Two small servo motors in a robot's forearm each drive the wrist through a toothed belt, one to one. Design the pulley on the motor's shaft.

- Datum: the motor's mounting face.
- The shaft is 14 mm, 28 mm long, with a shoulder at 5 mm and a 5 mm key from 16.5 to 27.5 mm. Its end has an M5 thread.
- The belts have round teeth of 5 mm pitch and are 9 mm wide. They are 640 and 850 mm long, on shafts 235 and 340 mm apart.
- The belt's middle runs 23.75 mm from the face. Screw heads beside the pulley reach up to 12.4 mm.
- A steel disc under the end screw closes the outer side.
- Peak torque is 3.8 N m, speed up to 6,000 rpm.
- 600 a year.

Belts and shaft distances fix the tooth count: (640 − 2 × 235) / 5 = 34, and the longer belt gives the same. That makes the pulley 53 mm across its teeth.

It is turned from 6061, which keeps its inertia low at 6,000 rpm, and the tooth gaps are then cut. Peak torque puts 3.8 / 0.007 = 543 N on the key. On the 6 mm of its length that is straight, 2 mm deep in the hub, that is 45 MPa, which the alloy stands.

The toothed rim is 10.5 mm wide for the 9 mm belt. A fixed flange 58 mm across guides the inner side and runs 4.6 mm above the level of the screw heads. The outer side stays open so that the belt slips on; the steel disc closes it afterwards.

A 26 mm hub reaches back to the shaft's shoulder. The pulley is 24 mm long and stands 1 mm past the shaft's end, so the end screw clamps the pulley and not the shaft.

CAD program (CadQuery, mm):

```python
"""Motor pulley. z = 0 is its seat on the shaft's shoulder, 5 mm out from the motor's mounting face; Z points to the shaft's end.

MOTOR_PAD_Z (the mounting face) and PULLEY_END (the pulley's outer end) are measured from the forearm's middle plane.
"""

import math
import cadquery as cq

WRIST_MOTOR = dict(collar_h=5, shaft=14, key=5)
KEY_RISE = {5: 2.0, 6: 2.5}
KEY_ROOM = 0.3
BELT_PITCH = 5
BELT_LAND = 0.57
PULLEY_TEETH, PULLEY_W, PULLEY_END, PULLEY_FLANGE_D, PULLEY_FLANGE_T, PULLEY_HUB_D = 34, 10.5, 101, 58, 1.52, 26
PULLEY_OD, PULLEY_GROOVE = PULLEY_TEETH * BELT_PITCH / math.pi - 2 * BELT_LAND, (3.4, 2.2)
MOTOR_PAD_Z = 72

keyway_top = WRIST_MOTOR["shaft"] / 2 + KEY_RISE[WRIST_MOTOR["key"]] + KEY_ROOM
seat_z = MOTOR_PAD_Z + WRIST_MOTOR["collar_h"]

end, (w, deep) = PULLEY_END - seat_z, PULLEY_GROOVE
flange = end - PULLEY_W

grooves = (
    cq.Workplane("XY", origin=(0, 0, flange))
    .polarArray(PULLEY_OD / 2 - deep + w, 90, 360, PULLEY_TEETH)
    .slot2D(2 * w, w)
    .extrude(PULLEY_W)
)
toothed = cq.Workplane("XY", origin=(0, 0, flange)).circle(PULLEY_OD / 2).extrude(PULLEY_W).cut(grooves)
rim = cq.Workplane("XY", origin=(0, 0, flange - PULLEY_FLANGE_T)).circle(PULLEY_FLANGE_D / 2).extrude(PULLEY_FLANGE_T)

# The bore of a hub on that motor's shaft, with its lead-in and its keyway on X.
keyway = cq.Workplane("XY").box(keyway_top, WRIST_MOTOR["key"], end, centered=(False, True, False))
result = (
    cq.Workplane("XY")
    .circle(PULLEY_HUB_D / 2)
    .extrude(flange)
    .union(rim)
    .union(toothed)
    .faces("<Z")
    .workplane(origin=(0, 0, 0))
    .hole(WRIST_MOTOR["shaft"])
    .faces("<Z")
    .edges(cq.selectors.RadiusNthSelector(0))
    .chamfer(0.4)
    .cut(keyway)
)
```
